Needed: the rear closure of a servo motor, which holds the rear bearing and carries a brake. Axial positions count from the end face of the motor housing, outward positive.

- Housing: 104 mm outside, bore 85.05 mm, four M4 threads on a 95 mm circle.
- Bearing 6003 (35 mm outside, 10 wide) from −3 to +7 mm. Its outer ring must be free to slide, pushed inward with 90 N by a wave washer, 34.8 × 30.6 mm and 2 mm high when fitted.
- Brake: 87 mm across, seated at +12 mm to suit the shaft. Three M4 × 55 screws on a 72 mm circle pass through 45.3 mm of brake and plate. It holds 4 N m.
- The 17 mm shaft passes through.
- Rotor and stator must stay concentric.
- 1,200 a year.

Concentricity decides the process. The spigot that centres the part in the housing and the seat of the bearing both open to the inner side, so a lathe cuts them in one clamping. The material is 6061-T6, anodised black.

The spigot is 84.96 mm across and 3 mm long, 0.09 mm smaller than its bore. The bearing seat is 35.01 mm, so the outer ring can slide. It ends at +9 mm, which leaves the wave washer its 2 mm behind the bearing. A lip 3 mm thick backs the washer, with a 30.6 mm hole that clears the shaft widely.

The disc is 12 mm thick outside the housing, as the brake's position asks. The brake screws reach 9.7 mm into threads that run right through. Their load is slight: 4 N m at 36 mm is 111 N, or 37 N each. Four 4.5 mm holes take the housing screws.

The model, in CadQuery:

```python
"""End shield."""

import math
import cadquery as cq

CLEAR = {3: 3.4, 4: 4.5, 5: 5.5, 6: 6.6, 8: 9}
MOTOR_D = 104
MOTOR_L = 66
STATOR_D = 85
REAR_BEARING, REAR_BEARING_Z = (17, 35, 10, 22.8), 63  # 6003
SHIELD_T, SHIELD_PCD = 12, 95
WAVE_SPRING = (30.6, 34.8, 2)  # bore, outside, working height: 90 N on the sliding rear bearing; the front one is bonded in its seat
BRAKE_PCD = 72


def polar(radius, angle):
    return radius * math.cos(math.radians(angle)), radius * math.sin(math.radians(angle))


def ring(diameter, count, start=0):
    return [polar(diameter / 2, start + 360 * k / count) for k in range(count)]


SHIELD_BOLTS = ring(SHIELD_PCD, 4, 45)
BRAKE_BOLTS = ring(BRAKE_PCD, 3, 90)


def end_shield_profile():
    seat, spigot, skin, lip = REAR_BEARING[1] / 2 + 0.005, STATOR_D / 2 - 0.02, MOTOR_D / 2, REAR_BEARING_Z + REAR_BEARING[2] + WAVE_SPRING[2] - MOTOR_L
    return [(seat + 0.5, -3), (spigot - 0.5, -3), (spigot, -2.5), (spigot, 0), (skin - 0.5, 0), (skin, 0.5), (skin, SHIELD_T - 0.5), (skin - 0.5, SHIELD_T), (15.3, SHIELD_T), (15.3, lip), (seat, lip), (seat, -2.5)]


shield = (
    cq.Workplane("XZ")
    .polyline(end_shield_profile())
    .close()
    .revolve(360, (0, 0, 0), (0, 1, 0))
    .faces(">Z")
    .workplane(origin=(0, 0, SHIELD_T))
    .pushPoints(SHIELD_BOLTS)
    .hole(CLEAR[4])
    .faces(">Z")
    .workplane(origin=(0, 0, SHIELD_T))
    .pushPoints(BRAKE_BOLTS)
    .hole(4)
)

result = shield
```
